To keep a robot's claw upright while its forearm tilts from 2° down to 52° up, a second link runs beside the forearm's own, whose pivots are 110 mm apart along and 8 mm in height. Seen from the lift pivot with the forearm level, this link turns on a 3 mm pin 5.9 mm behind and 12.7 mm up, and on another at the same offset from the wrist, both in bushes of 4.5 mm outside diameter; a 2.5 mm peg for a balance spring sits 31 mm ahead and 10 mm up. A fixed roof, 26 to 28 mm above the pivot, ends 9 mm ahead of it and must be cleared at full lift, a 5 N knock at the finger tips puts about 40 N along the link, and 20,000 a year are wanted.

A straight bar fails at full lift: its line from the rear pin rises at 56° and meets the fixed roof about 3 mm ahead of the pivot, well short of the roof's end. So I crank the rod. Near its rear eye it drops about 8 mm below the line between the pins and swings up just in front of the roof's edge.

The crank turns a pull into bending. 40 N x 8.2 mm is 328 N mm, and the section there is 1.5 x 5.2 mm, so the stress is 328 / 6.8 = 48 MPa plus 5 MPa of direct load. Steel sheet of 1.5 mm bears that easily.

The rod is flat, so one stroke of a die pierces and blanks it. What matters is that its eyes stand exactly as far apart as the forearm's pivots, 110.3 mm, or the claw leans as it rises. The three holes are therefore pierced together in that one stroke, by punches fixed in the die, which repeat the distance on every rod. Reaming them afterwards wouldn't correct it, for a reamer follows the hole that it finds.

The model, in FreeCAD:

```python
"""Level rod, drawn lying flat: from the lift pivot, with the forearm level, x runs ahead and y up; z is the sheet's thickness."""

import math
import FreeCAD as App
import Part
from FreeCAD import Vector

SHEET = 1.5
WRIST, ROD_PIVOT = (110, 8), (-5.9, 12.7)
ROD_PEG = (31, 10)
PEG = (2.5, 8)


def disc(d, at=(0, 0)):
    return Part.makeCylinder(d / 2, SHEET, Vector(at[0], at[1], 0))


def outline(*corners):
    """A polygon of (x, y) and (x, y, radius) corners; a radius shrinks to what its two sides allow."""
    points, runs = [Vector(c[0], c[1], 0) for c in corners], []
    for k, corner in enumerate(corners):
        here = points[k]
        a, b = points[k - 1] - here, points[(k + 1) % len(points)] - here
        if len(corner) == 2:
            runs.append([here])
            continue
        half = a.getAngle(b) / 2
        room = [side.Length * (0.48 if len(other) == 3 else 0.96) for side, other in ((a, corners[k - 1]), (b, corners[(k + 1) % len(points)]))]
        reach = min(corner[2] / math.tan(half), *room)
        a.normalize()
        b.normalize()
        middle = a + b
        middle.normalize()
        runs.append([here + a * reach, here + middle * (reach * (1 - math.sin(half)) / math.cos(half)), here + b * reach])
    edges = []
    for run, following in zip(runs, runs[1:] + runs[:1]):
        if len(run) == 3:
            edges.append(Part.Arc(*run).toShape())
        edges.append(Part.LineSegment(run[-1], following[0]).toShape())
    return Part.Face(Part.Wire(edges))


ROD_END = (WRIST[0] + ROD_PIVOT[0], WRIST[1] + ROD_PIVOT[1])
ROD_BUSH = (3, 4.5, 2.2, 6)


def make_rod():
    """Cranked to pass under the fixed roof; its eyes stand as far apart as the forearm's pivots"""
    (x0, z0), (x1, z1) = ROD_PIVOT, ROD_END
    bar = outline((x0, z0 - 2.6), (10, 3.4, 10), (20, 3.4, 10), (51, 14.4, 20), (x1, z1 - 2.6), (x1, z1 + 2.6), (49.5, 19.5, 20), (19, 8.6, 6), (11, 8.6, 6), (x0, z0 + 3)).extrude(Vector(0, 0, SHEET))
    # the end eye is turned so that its seam lies inside the bar
    end_eye = disc(9, ROD_END).rotated(Vector(x1, z1, 0), Vector(0, 0, 1), 180)
    body = bar.multiFuse([disc(9, ROD_PIVOT), end_eye, disc(7, ROD_PEG)]).removeSplitter()
    for hole in (disc(ROD_BUSH[1], ROD_PIVOT), disc(ROD_BUSH[1], ROD_END), disc(PEG[0], ROD_PEG)):
        body = body.cut(hole)
    return body


result = make_rod()
Part.show(result)
```
